The fan housing of a small dust collector rests on one member that joins the two side rails of its frame.

- Rails: 19 mm round steel tube, parallel, 282 mm between centres. Datum: midway between them.
- The housing's flat seat is about 30 mm wide and lies 2 mm below the rails' centre height. Two M8 bolts come down through it, 56.5 and 106.5 mm in front of the datum, with nuts below.
- A motor support with a foot 30 mm wide is welded on top, from 22.5 to 58.5 mm behind the datum.
- Worst load, hung on a wall: 1,200 N pressing down midway between the bolts, and 1,100 N level with the seat, square to the span.
- The joint must earth the frame through a housing bolt.
- 4,000 a year, for dry workshops.

Everything on this member sits on one flat plane, so a plain plate does the job: 40 mm wide and 6 mm thick, in S355. The width holds the 30 mm seat and the support's foot with room for a weld each side.

On the wall, 1,200 N presses down 50 mm from one end of the 263 mm span. That gives 43 N m at the inner bolt hole, or 231 MPa. The level load adds 25 MPa at the plate's edge, which makes 256 MPa. S235 would yield at 235 MPa, so the steel is S355, which yields at 355 MPa, and this still needs a test. A 5 mm plate would reach 333 MPa and 30 MPa more from the level load, and at 363 MPa even S355 would yield.

The length is 263.4 mm. That is the space between the tubes 2 mm below their centres, so the top edges meet the tubes and the gap below them takes the weld.

The plate is laser cut with two 9 mm holes and 2 mm corners. It is powder coated with the frame, and the bolt seats are masked to carry the earth.

The part in CadQuery (millimetres):

```python
"""Crossbar, in S355: S235 would yield on the wall."""

from math import sqrt
import cadquery as cq

CORNER_R = 2
M8_CLEAR = 9
TUBE_D = 19
FRAME_W = 282
FRAME_Y = (FRAME_W - TUBE_D) / 2
RAIL_Z = 60
DECK_Z = 58  # top of crossbar
DECK_L = round(FRAME_W - 2 * sqrt((TUBE_D / 2) ** 2 - (RAIL_Z - DECK_Z) ** 2), 1)
CROSSBAR_W, CROSSBAR_T, FOOT_BOLT_Y = 40, 6, (25, 75)

result = (
    cq.Workplane("XY")
    .rect(CROSSBAR_W, DECK_L)
    .extrude(CROSSBAR_T)
    .edges("|Z")
    .fillet(CORNER_R)
    .faces(">Z")
    .workplane(origin=(0, 0, CROSSBAR_T))
    .pushPoints([(0, y - FRAME_Y) for y in FOOT_BOLT_Y])
    .hole(M8_CLEAR)
)
```
